- Links the trip levers of two neighbouring breaker poles, so that a fault in one opens both.
- Datum z = 0: floor of a bore in the first lever, Ø2.17 and 3 mm deep. The key must stay in it without play.
- Second lever: a blind slot, 2.6 x 4.5 mm, open at z = 8.1 and closed at z = 11.1. The key must be able to slide 1.16 mm each way from its middle before it drives.
- Between the levers it passes freely through two housing walls.
- Side force at the second lever: 2 N.
- Up to 480 V between the poles.
- 1,000,000 a year.

The key bridges two live poles, so metal is out; PBT-GF30 V0 insulates and is stiff enough. The slot and the free travel settle the diameter: 4.5 − 2 × 1.16 = 2.2 mm, which also leaves 0.2 mm each side across the slot.

With 2 N at the far tip, 7.9 mm beyond the bore's mouth, bending is 16 N mm on a section of 1.05 mm³. That is 15 MPa, a small part of what the material carries.

The length is 10.9 mm, so the end stops 0.2 mm short of the slot's floor. Four small ribs near the fixed end stand 0.075 mm proud and crush in the bore; they take up the scatter of two moulded sizes. They start 0.8 mm from the end, so the 0.25 mm chamfer finds the bore first. The key is moulded lying in the parting face, with no core.

The part in build123d (millimetres):

```python
"""Trip key. Pressed home in the first pole's trip lever; its other end plays in the blind slot of the second."""

from build123d import *

MODULE = 17.5
PLAY = 0.2
SIDE = MODULE / 2
CRUSH_D = 0.6
CRUSH = 0.3
SOCKET_END = 6.2
SOCKET_DEPTH = 3
KEY_D = 2.2
UP = (Align.CENTER, Align.CENTER, Align.MIN)

with BuildPart() as key:
    Cylinder(KEY_D / 2, 2 * (SIDE - SOCKET_END + SOCKET_DEPTH) - PLAY, align=UP)
    chamfer(key.edges().filter_by(GeomType.CIRCLE), 0.25)
    with Locations((0, 0, 0.8)), PolarLocations((KEY_D + CRUSH / 2 - CRUSH_D) / 2, 4):  # ribs that crush, and take up the scatter
        Cylinder(CRUSH_D / 2, SOCKET_DEPTH, align=UP)

result = key.part
```
